- Sits loose in a grill's bowl, under the charcoal canister. It holds a ring of burning gel that lights the coals, and lets the fan's air through.
- Datum: the bowl's flat floor, on the axis.
- In the floor is a boss 6 mm high. It slopes from 27 mm radius at the top to 35 mm at the floor, with a 4 mm fillet. An air tube of 22 mm radius comes up through it and ends at 11 mm height.
- Canister: flat bottom of 64.5 mm radius, its outer corner rounded to 2 mm, to stand at 18 mm height and stay central. Its floor has holes between 26 and 50 mm radius.
- Gel must not run into the air tube.
- Flame and coals: about 500 °C at the canister's floor. Greasy, and washed by hand.
- Carries less than 1 kg.
- One per grill, 100,000 a year.

Four jobs lie on four rings, so one round pressing does them all. It is 0.46 mm 304, which stands flame and washing, drawn and then pierced.

From the middle outward: a 40 mm air opening sits 14 mm up, which clears the tube's end by 2.5 mm. It is 13.5 mm above the groove's floor, so the gel cannot run in. Next comes the groove, flat from about 37.5 to 43.5 mm radius. It rests on the bowl's floor, drops over the boss with about 1 mm of play, and puts the flame under the canister's holes.

Then the sheet rises to a seat at 18 mm height for the canister. A rim 8 mm high surrounds it, leaning outward, so the canister drops in and ends with about 0.8 mm of play at its foot. The edge turns outward and is hemmed under, which leaves no sharp edge for the hand that lifts the plate out. The air opening's edge has no hem, and bare as pierced it would cut the hand that washes the plate. So both its corners are deburred after piercing, to a radius of 0.1 mm.

The model, in FreeCAD:

```python
"""Ignition plate. Z is its axis; z = 0 lies 78 mm below the bowl's flat floor."""

import math
import FreeCAD as App
import Part
from FreeCAD import Vector

THIN_T = 0.46
BOWL_Z = 78
GROOVE_Z, AIR_HOLE_Z, SEAT_Z, AIR_HOLE_R = BOWL_Z + THIN_T, 92, 96, 20
PLATE_ROWS = [(AIR_HOLE_R, AIR_HOLE_Z, 0), (25.5, AIR_HOLE_Z, 3), (36, GROOVE_Z, 3), (45, GROOVE_Z, 3),
              (57, SEAT_Z, 2.5), (65, SEAT_Z, 2), (66.5, SEAT_Z + 8, 2.5), (71, SEAT_Z + 8, 0)]
HEM_FLAT = 4 * THIN_T
EDGE_R = 0.1  # deburred corners of the air hole


def sheet_bends(rows, t):
    """Start, middle and end of each bend's arc, on the upper and the lower face of a pressed sheet whose upper face runs through the rows."""
    upper, lower = [], []
    points = [Vector(x, 0, z) for x, z, _ in rows]
    for before, at, after, row in zip(points, points[1:], points[2:], rows[1:]):
        way_in, way_out = (at - before).normalize(), (after - at).normalize()
        half = way_in.getAngle(way_out) / 2
        setback = row[2] * math.tan(half)
        start, end = at - way_in * setback, at + way_out * setback
        middle = at + (way_out - way_in).normalize() * (row[2] / math.cos(half) - row[2])
        way_middle = (way_in + way_out).normalize()
        down = Vector(0, -t, 0)
        upper.append((start, middle, end))
        lower.append((start + way_in.cross(down), middle + way_middle.cross(down), end + way_out.cross(down)))
    return upper, lower


upper, lower = sheet_bends(PLATE_ROWS, THIN_T)
rim_r, rim_z, _ = PLATE_ROWS[-1]

# the section's arcs (three points) and sharp corners (one point), joined by straight lines
# upper face, from the air hole out to the rim
section = list(upper)

# hem, folded under the rim
section += [
    (Vector(rim_r, 0, rim_z),
     Vector(rim_r + 2 * THIN_T, 0, rim_z - 2 * THIN_T),
     Vector(rim_r, 0, rim_z - 4 * THIN_T)),
    (Vector(rim_r - HEM_FLAT, 0, rim_z - 4 * THIN_T),),
    (Vector(rim_r - HEM_FLAT, 0, rim_z - 3 * THIN_T),),
    (Vector(rim_r, 0, rim_z - 3 * THIN_T),
     Vector(rim_r + THIN_T, 0, rim_z - 2 * THIN_T),
     Vector(rim_r, 0, rim_z - THIN_T)),
]

# lower face, back to the air hole
section += [(end, middle, start) for start, middle, end in reversed(lower)]

# edge of the air hole, both corners deburred
inset = EDGE_R * (1 - math.sqrt(0.5))
section += [
    (Vector(AIR_HOLE_R + EDGE_R, 0, AIR_HOLE_Z - THIN_T),
     Vector(AIR_HOLE_R + inset, 0, AIR_HOLE_Z - THIN_T + inset),
     Vector(AIR_HOLE_R, 0, AIR_HOLE_Z - THIN_T + EDGE_R)),
    (Vector(AIR_HOLE_R, 0, AIR_HOLE_Z - EDGE_R),
     Vector(AIR_HOLE_R + inset, 0, AIR_HOLE_Z - inset),
     Vector(AIR_HOLE_R + EDGE_R, 0, AIR_HOLE_Z)),
]

edges = []
last = section[-1][-1]
for points in section:
    edges.append(Part.LineSegment(last, points[0]).toShape())
    if len(points) == 3:
        edges.append(Part.Arc(*points).toShape())
    last = points[-1]

plate = Part.Face(Part.Wire(edges)).revolve(Vector(0, 0, 0), Vector(0, 0, 1), 360)

result = plate
Part.show(result)
```
